- Closes the underside of a dust duct in a vacuum robot's dock, and carries two sprung charging contacts. 300,000 a year.
- Datum: room floor, middle of the dock's back; y runs forward, z up.
- Duct outline: (−102, 38), (−58, 38), (−58, 240), (64, 240), (64, 292), (−102, 292), corners R10. Its 1.6 mm walls stand outside that line and end at z = 6.4. A 2 mm foam gasket goes between.
- Bosses for 2.2 mm screws end at z = 5, at (−50, 45), (−110, 135), (−110, 212), (−50, 205), (72, 246), (72, 286), (−110, 286), (0, 145).
- Contacts at (±38, 144.7): 6 mm feet at z = 20.5, moving 1.5 mm each way. Their springs, 6.7 mm inside, need 14 mm below z = 23.5. Each contact stands in a well of the dock's ramp, 10.4 mm inside, whose wall ends at z = 5. Its lead comes in above the cover, through a notch at the well's rear, 4 mm wide and up to z = 11, and reaches the foot from below.
- Screw heads, 1.8 mm high, must clear the floor.
- Suction when blocked: take 20 kPa.
- A clog should be visible with the cover on.

Finding a clog without a screwdriver calls for a clear part, and polycarbonate is clear and tough. It is injection moulded as a 2 mm plate from z = 3 to 5, so the screw heads stay 1.2 mm off the floor.

The widest span is 52 mm. At 20 kPa the bending is 0.02 × 52² / 8 = 6.8 N mm per mm of width. Over a section of 2² / 6 = 0.67 mm² that makes 10 MPa, which is low for this plastic. Suction also pulls the plate on to its gasket, which the duct's walls squeeze from 2 to 1.4 mm.

A rib 2 mm high runs 0.3 mm inside the duct's walls and locates the cover. Ears reach out to the screws.

Two posts serve the contacts. Each has a shoulder at z = 9.5 that seats the spring, and a 6.2 mm guide inside the coil. The guide ends at z = 19, exactly where the contact must stop. A slot down one side lets the lead in.

The model, in FreeCAD:

```python
"""Duct cover."""

import math
import FreeCAD as App
import Part
from FreeCAD import Vector

DRAFT = 0.6
WALL = 2
PARK_Y, PARK_Z, PITCH = 277, 23, 3
COVER_Z = 10
PAD_AT = (38, -133)
PAD_T = 0.4
DUCT_PLAN = [(-102, 38), (-58, 38), (-58, 240), (64, 240), (64, 292), (-102, 292)]
DUCT_SCREWS, DUCT_FLOOR = [(-50, 45), (-110, 135), (-110, 212), (-50, 205), (72, 246), (72, 286), (-110, 286), (0, 145)], 5
CONTACT_SEAT, CONTACT_FLANGE, CONTACT_TRAVEL = 9.5, 23.5, 1.5  # a contact goes that far each way from where the robot holds it
UP = Vector(0, 0, 1)


def polar(radius, angle, about=(0, 0), z=0):
    return Vector(about[0] + radius * math.cos(math.radians(angle)), about[1] + radius * math.sin(math.radians(angle)), z)


def both(points):
    """The points and their mirror images across the middle."""
    return [(side * x, *rest) for x, *rest in points for side in (1, -1)]


def outline(corners, r, z, grow=0.0):
    """A face with square corners rounded by r, given anticlockwise, then grown on all sides."""
    points = [Vector(x, y, z) for x, y in corners]
    arcs = []
    for before, point, after in zip(points[-1:] + points[:-1], points, points[1:] + points[:1]):
        u = (before - point).normalize()
        v = (after - point).normalize()
        side = 1 if v.cross(u).z > 0 else -1  # -1 at an inside corner
        radius = r + side * grow
        corner = point - (u + v) * (side * grow)
        middle = corner + (u + v) * (radius * (1 - math.sqrt(0.5)))
        arcs.append((corner + u * radius, middle, corner + v * radius))
    edges = []
    for arc, following in zip(arcs, arcs[1:] + arcs[:1]):
        edges.append(Part.Arc(*arc).toShape())
        edges.append(Part.LineSegment(arc[2], following[0]).toShape())
    return Part.Face(Part.Wire(edges))


def hull(*circles, z=0):
    """A belt line round circles (x, y, r), given anticlockwise."""
    pairs = list(zip(circles, circles[1:] + circles[:1]))
    turn = [math.degrees(math.atan2(b[1] - a[1], b[0] - a[0]) - math.acos((a[2] - b[2]) / math.dist(a[:2], b[:2])))
            for a, b in pairs]
    edges = []
    for k, (a, b) in enumerate(pairs):
        sweep = (turn[k] - turn[k - 1]) % 360
        start, middle, end = [polar(a[2], turn[k - 1] + part * sweep, a, z) for part in (0, 0.5, 1)]
        edges.append(Part.Arc(start, middle, end).toShape())
        edges.append(Part.LineSegment(end, polar(b[2], turn[k], b, z)).toShape())
    return Part.Wire(edges)


def post(d, x, y, root, top):
    """A round post that has diameter d at its top, and thickens toward the root."""
    height = top - root
    return Part.makeCone(d / 2 + height * math.tan(math.radians(DRAFT)), d / 2, height, Vector(x, y, root))


PARKED = App.Placement(Vector(0, PARK_Y, PARK_Z), App.Rotation(Vector(1, 0, 0), -PITCH))
CONTACT = PARKED.multVec(Vector(*PAD_AT, COVER_Z - PAD_T))
CONTACTS = both([(CONTACT.x, CONTACT.y)])
CONTACT_FOOT = CONTACT_FLANGE - 3


def duct_plan(z, grow=0.0):
    return outline(DUCT_PLAN, 10, z, grow)


bottom = DUCT_FLOOR - WALL
left, right = -8 - (CONTACT.x + 20), -8 + (CONTACT.x + 20)
front, back = CONTACT.y - 11, CONTACT.y + 11

cover = duct_plan(bottom, 3).extrude(UP * WALL)
parts = [outline([(left, front), (right, front), (right, back), (left, back)], 6, bottom).extrude(UP * WALL)]
for x, y in DUCT_SCREWS:
    inner = min(max(x, -98), 60) if y > 240 or x < -100 else x - 12
    parts.append(Part.Face(hull((x, y, 4.5), (inner, y, 6), z=bottom)).extrude(UP * WALL))
parts.append(duct_plan(DUCT_FLOOR, -0.3).extrude(UP * 2).cut(duct_plan(DUCT_FLOOR, -1.6).extrude(UP * 2)))

# the springs' seats and guides, which are also the contacts' stops; a slot lets each lead in
widen = (CONTACT_FOOT - DUCT_FLOOR) * math.tan(math.radians(DRAFT))
for x, y in CONTACTS:
    seat = post(8.6, x, y, DUCT_FLOOR, CONTACT_SEAT)
    guide = post(6.2, x, y, CONTACT_SEAT, CONTACT_FOOT - CONTACT_TRAVEL)
    slot = Part.makeLoft([hull((x, y - 6, 1), (x, y, 1.9), z=DUCT_FLOOR),
                          hull((x, y - 6, 1 + widen), (x, y, 1.9 + widen), z=CONTACT_FOOT)], True, True)
    parts.append(seat.fuse(guide).cut(slot))

cover = cover.multiFuse(parts).removeSplitter()
for x, y in DUCT_SCREWS:
    cover = cover.cut(Part.makeCylinder(2.9 / 2, WALL, Vector(x, y, bottom)))

result = cover.removeSplitter()
Part.show(result)
```
